- Carries a cable and hose clamp on the outer side of a robot's lower arm, near the shoulder.
- Datum: the shoulder axis, x along the arm, y across it, in the plane of the arm's milled pads.
- The pads are about 24 mm across, each with an M8 thread: (405, -160), (470, -140) and (568, -128).
- The clamp's middle lies at (420, -66). Its two M5 screws are 88 mm apart, on a line turned 7° from y, at (414.6, -22.3) and (425.4, -109.7).
- The upper conduit in the clamp runs 102 mm above the plate.
- Load: about 100 N in any direction at that conduit, from hoses and cables as the arm accelerates.
- Weld spatter and dust. Yearly need: 400.

The clamp stands to one side of the three pads, so the plate has to bridge about 85 mm sideways. A flat laser-cut plate in S235 does that without a bend.

The outline follows the load. One long edge runs past the three pads, from x = 386 to 588. From there a slanted edge narrows the plate to 52 mm at the far end of the clamp. The corners are rounded to 8 mm. Three 9 mm holes take the M8 screws.

I make it 5 mm thick, so an M5 thread has six turns and the clamp needs no nuts in the narrow gap over the casting. The threads lie on the 7° line that the clamp asks for.

A side load of 100 N at 102 mm height bends the plate with 10 N m. Across its 135 mm width at the clamp's middle that is about 18 MPa.

The model, in OpenSCAD:

```openscad
// Lower clamp plate.

$fn = 96;

LOW_PADS = [[470, -140], [568, -128], [405, -160]];
LOW_CLAMP = [420, -66];
CLAMP_SLANT = 7;
CLAMP_M = 5;
CLAMP_HOLES = [[0, -44], [0, 44]];

t = 5;
corners = [[386, -180], [588, -144], [588, -108], [448, -10], [396, -10]];
corner_r = 8;
pad_hole_d = 9;

module outline() {
    offset(r = corner_r)
        offset(delta = -corner_r)
            polygon(corners);
}

linear_extrude(height = t)
    difference() {
        outline();

        for (p = LOW_PADS)
            translate(p)
                circle(d = pad_hole_d);

        translate(LOW_CLAMP)
            rotate(CLAMP_SLANT)
                for (p = CLAMP_HOLES)
                    translate(p)
                        circle(d = CLAMP_M);
    }
```
